Lab users carry a 0.53 kg aluminium cold core from a -20 °C freezer and slide it under a well plate. They need a housing to hold it by, which also keeps the room's heat away. Datum: middle of the core in plan, bench z = 0, y toward the machine.

- Core: body 118 x 48 mm, underside at z = 19, two M3 threads from below at (±40, 0). Its top slides into the machine and must stay free.
- Foam will fill the space round and below the core.
- Machine: underside at z = 44; front wall at y = 33.25, flat at z = 32 for x = ±45. The core's nose reaches y = 28.25 and must not run into the deck edge at 29.75, so the housing has to stop the slide.

It slides just above the bench and gets frost and ethanol. We build 100 a year.

This is a deep box with inside bosses and a visible outside, wanted 100 times a year. Printing it from PA12 powder needs no mould, and nylon conducts little heat to the hand. Paint closes the surface.

The box is 149.5 x 61.5 x 42.5 mm with 2.5 mm walls, open at the top. It runs 0.5 mm above the bench and 1 mm under the machine. Inside, foam gets 16 mm below the core, at least 12.5 mm at the ends and 4.2 mm along the front and rear.

Two 12 mm bosses carry the core at its height. Their screws sit in deep counterbores with 4 mm of nylon under the core, so the heads do not touch the bench.

Two 8 mm buffers on the rear meet the front wall, with 0.1 mm to spare when home. They stop the slide before the nose can reach the deck. Outside edges are rounded for the hand.

The part in build123d (millimetres):

```python
"""Block shell. The middle of the core is at x = 3.5, y = -33.25 here; z is up from the bench."""

from typing import NamedTuple
from build123d import *

BACK = (0, 1, 0)
UP = (0, 0, 1)
SIDES = (-1, 1)
DOVETAIL_X = 3.5
BLOCK_X, BLOCK_Y, BLOCK_Z, BLOCK_R, BLOCK_WALL = (-70.5, 79), (-64, -2.5), (0.5, 43), 3.5, 2.5
CORE_Z = 19
CORE_MID = sum(BLOCK_Y) / 2
BUFFERS, BUFFER_D = [(DOVETAIL_X + s * 45, BLOCK_Y[1], 32) for s in SIDES], 8


class Screws(NamedTuple):
    """Like screws: the way they are driven, the thickness they pass before their thread, and where their heads seat."""
    spec: str
    way: tuple
    grip: float
    at: list

    @property
    def d(self):
        return float(self.spec.split("M")[1].split("x")[0])

    @property
    def length(self):
        return float(self.spec.split("x")[1])


def level(z):
    """Sketch plane at height z: x, y. It extrudes upward."""
    return Plane.XY.offset(z)


def aim(origin, way):
    """The place of a screw or tool that is driven that way."""
    return Plane(origin, z_dir=-Vector(way)).location


CORE_SCREWS = Screws("ISO7380 M3x10", UP, 4, [(DOVETAIL_X + s * 40, CORE_MID, CORE_Z - 4) for s in SIDES])
CLEARANCE = {1.6: 1.8, 2: 2.2, 2.5: 2.8, 3: 3.4, 4: 4.5}
COUNTERBORE = {2: 4.3, 2.5: 5, 3: 6.5, 4: 8}
COUNTERSUNK = 2.24  # ISO 10642: head over thread


def outline(*corners, mode=Mode.ADD):
    """Adds a polygon to the sketch; a corner's third number is its radius."""
    face = Face(Wire.make_polygon([c[:2] for c in corners]))
    for x, y, radius in (c for c in corners if len(c) > 2):
        face = face.fillet_2d(radius, [face.vertices().sort_by_distance((x, y, 0))[0]])
    add(face if face.normal_at().Z > 0 else -face, mode=mode)


def window(u, v, radius=0, mode=Mode.ADD):
    """Adds a rectangle between two pairs of limits to the sketch."""
    outline(*((a, b, radius) if radius else (a, b) for a, b in ((u[0], v[0]), (u[1], v[0]), (u[1], v[1]), (u[0], v[1]))), mode=mode)


def size(limits):
    return limits[1] - limits[0]


def spun(*profile):
    """A body of revolution about z, from (radius, z) corners."""
    return Solid.revolve(Face(Wire.make_polygon([(r, 0, z) for r, z in profile])), 360, Axis.Z)


def sink(points, way, *profile, mode=Mode.SUBTRACT):
    """Cuts a round form at each point, from (diameter, depth) steps."""
    tool = spun((0, -profile[0][1]), *((d / 2, -depth) for d, depth in profile if d), (0, -profile[-1][1]))
    add([tool.moved(aim(p, way)) for p in points], mode=mode)


def bosses(points, way, d, height):
    sink(points, way, (d, 0), (d, height), mode=Mode.ADD)


def clear_holes(screws, sunk=0):
    """Clearance holes, countersunk for countersunk screws, or counterbored so deep."""
    d, head = CLEARANCE[screws.d], COUNTERSUNK * screws.d
    if screws.spec.startswith("ISO10642"):
        mouth = [(head, 0), (d, (head - d) / 2)]
    else:
        mouth = [(COUNTERBORE[screws.d], -sunk), (COUNTERBORE[screws.d], 0), (d, 0)] if sunk else [(d, 0)]
    sink(screws.at, screws.way, *mouth, (d, screws.grip))


def block_room(gap):
    """Adds the inside of the block's shell to the sketch."""
    inset = BLOCK_WALL + gap
    window((BLOCK_X[0] + inset, BLOCK_X[1] - inset), (BLOCK_Y[0] + inset, BLOCK_Y[1] - inset), 2)


floor = BLOCK_Z[0] + BLOCK_WALL
with BuildPart() as shell:
    with BuildSketch(level(BLOCK_Z[0])):
        window(BLOCK_X, BLOCK_Y, BLOCK_R)
    extrude(amount=size(BLOCK_Z))
    fillet(shell.edges().group_by(Axis.Z)[0] + shell.edges().group_by(Axis.Z)[-1], 1)
    with BuildSketch(level(floor)):
        block_room(0)
    extrude(amount=size(BLOCK_Z), mode=Mode.SUBTRACT)
    bosses([(x, y, floor) for x, y, _ in CORE_SCREWS.at], UP, 12, CORE_Z - floor)
    bosses(BUFFERS, BACK, BUFFER_D, -BLOCK_Y[1] - 0.1)  # they stop on the machine's front wall, and keep the core off the deck
    clear_holes(CORE_SCREWS, CORE_Z)

result = shell.part
```
